Design the long base member on the control side of an outdoor 450 kVA generator set. Measure x from the rear end plate, y outward from the tank and bearers and z up from the base's underside; the front end plate is at x 3,210 mm. Three M16 feet stand below at x 575, 1,710 and 2,845, y 55, and the deck at z 290 takes the lifting post (M16: x 1,445, 1,515; y 220), cabinet (M10: x 135, 325; y 50, 125), radiator (M12: x 2,847, 2,967; y 60), batteries (M8: x 1,658, 2,402; y 72), isolator (M8: x 2,440, 2,500; y 70) and the wall, whose skin is at y 250 (M8: x 45, 355, 575, 1,235, 1,725, 2,385, 2,655, 2,905, 3,115; y 223). Welded into it after folding are 10 mm gussets from web to lip at x 845, 1,480 and 2,585, two 20 mm doublers under the upper flange, tapped for the post's screws and welded to the middle gusset, and a 10 mm angle in the lower corner over each foot. In a lift the post carries 30 kN of weight spread along the member; it stands in rain, 150 a year.

One member has to join feet, tank, deck and lifting post, so it is a single channel of 5 mm S235, laser cut with all its holes and then folded. It opens outward: the flat web lies against the tank, and the nuts of feet and deck are reached from outside.

The upper flange is 250 mm wide because it must reach the wall's skin, and a 45 mm lip stiffens its long free edge. The lower flange only has to reach past the feet's studs, 55 mm out, so 110 mm is enough.

The post pulls on the upper flange 220 mm out from the web. That is 30 kN × 0.22 m = 6.6 kN·m, which would fold the bare 5 mm sheet: even 500 mm of its length has a section modulus of only 500 × 5² / 6 = 2,083 mm³, and would see about 3,200 MPa. The doublers and the middle gusset carry this pull into the web, so the base must not be lifted by the post before they are welded in. The angles over the feet stiffen the lower flange in the same way.

In a lift the longer end reaches 3,210 - 1,480 = 1,730 mm beyond the post. With 30 kN spread over 3,210 mm, that end bends the rail with 9.35 × 1.73² / 2 = 14 kN·m. The section modulus is about 240,000 mm³, which gives about 60 MPa. The full depth of 290 mm keeps the stress this low in 5 mm sheet. Black powder protects it from the rain.

CAD program (OpenSCAD, mm):

```openscad
// Far rail, on the control side. x runs from the enclosure's rear end and y from the middle of the set:
// the brief's x 0 and y 0 lie at x 305 and y 500 here.

$fn = 96;

WIDTH = 1500;
HALF = WIDTH / 2;
BASE_H = 290;
CLEAR = [[4, 4.5], [5, 5.5], [6, 6.6], [8, 9], [10, 11], [12, 13.5], [16, 18]];  // clearance hole for each thread
BASE_X = [300, 3520];
RAIL_T = 5;
RAIL_WEB = 500;
RAIL_TOE = 610;
RAIL_LIP = 45;
END_PLATE_T = 5;
RAIL_X = [BASE_X[0] + END_PLATE_T, BASE_X[1] - END_PLATE_T];
FOOT_X = [880, 2015, 3150];
FOOT_Y = 555;
SHEET = 2;
BOLT_LINE = 27;
REAR_W = 760;
DOOR_W = 900;
POST_W = 250;
NARROW_W = 500;
POST_X = REAR_W + DOOR_W + POST_W / 2;
DOOR_X = [REAR_W, POST_X + POST_W / 2];
NARROW_X = DOOR_X[1] + DOOR_W;
PLENUM_X = NARROW_X + NARROW_W;
BOLT_Y = HALF - BOLT_LINE;
FLOOR_RAIL_BOLT_X = [350, 3420];  // floor, wall and rail
RAIL_BOLT_X = [660, 880, 1540, 2030, 2690, 2960, 3210];  // wall and rail
SOLE_BOLTS = [[-35, 30], [35, 30]];
CONTROL_X = 130;
CONTROL_W = 580;
PACK_X = PLENUM_X + SHEET;
UPRIGHT_SOLE_BOLTS = [[-160, 560], [-40, 560]];
CABINET_AT = [CONTROL_X + CONTROL_W / 2, 405];
PEDESTAL_BOLTS = [[20, 145], [210, 145], [20, 220], [210, 220]];
BATTERY_AT = [2335, 572];
BATTERY_ROD_X = 372;
ISOLATOR_AT = [2775, 570];
SERVICE_PITCH = 60;
eps = 0.01;

function clear(thread) = lookup(thread, CLEAR);

function both(half, middle = 0) = [middle - half, middle + half];

function arc(centre, r, from, to, steps = 24) =
    [for (i = [0:steps]) let (a = from + (to - from) * i / steps)
        centre + r * [cos(a), sin(a)]];

// The section of folded sheet, y across and z up.
module section() {
    inner = RAIL_T;
    outer = inner + RAIL_T;
    lip_bend = [HALF - outer, BASE_H - outer];
    web_bend = [RAIL_WEB + outer, BASE_H - outer];
    toe_bend = [RAIL_WEB + outer, outer];

    polygon(concat(
        [[HALF, BASE_H - RAIL_LIP]],
        arc(lip_bend, outer, 0, 90),
        arc(web_bend, outer, 90, 180),
        arc(toe_bend, outer, 180, 270),
        [[RAIL_TOE, 0], [RAIL_TOE, RAIL_T]],
        arc(toe_bend, inner, 270, 180),
        arc(web_bend, inner, 180, 90),
        arc(lip_bend, inner, 90, 0),
        [[HALF - RAIL_T, BASE_H - RAIL_LIP]]
    ));
}

module holes(span, d, centres) {
    for (p = centres)
        translate([p[0], p[1], span[0] - eps])
            cylinder(d = d, h = span[1] - span[0] + 2 * eps);
}

// diameter, x, y
fixings = concat(
    [for (p = PEDESTAL_BOLTS) [clear(10), CABINET_AT[0] + p[0], CABINET_AT[1] + p[1]]],
    [for (x = both(BATTERY_ROD_X, BATTERY_AT[0])) [clear(8), x, BATTERY_AT[1]]],
    [for (x = both(SERVICE_PITCH / 2, ISOLATOR_AT[0])) [clear(8), x, ISOLATOR_AT[1]]]
);

top = [BASE_H - RAIL_T, BASE_H];
bottom = [0, RAIL_T];

difference() {
    translate([RAIL_X[0], 0, 0])
        rotate([90, 0, 90])
            linear_extrude(height = RAIL_X[1] - RAIL_X[0])
                section();

    holes(bottom, clear(16), [for (x = FOOT_X) [x, FOOT_Y]]);
    holes(top, clear(8), [for (x = concat(RAIL_BOLT_X, FLOOR_RAIL_BOLT_X)) [x, BOLT_Y]]);
    holes(top, clear(16), [for (p = SOLE_BOLTS) [POST_X + p[0], HALF - p[1]]]);
    holes(top, clear(12), [for (p = UPRIGHT_SOLE_BOLTS) [PACK_X + p[0], p[1]]]);
    for (f = fixings)
        holes(top, f[0], [[f[1], f[2]]]);
}
```
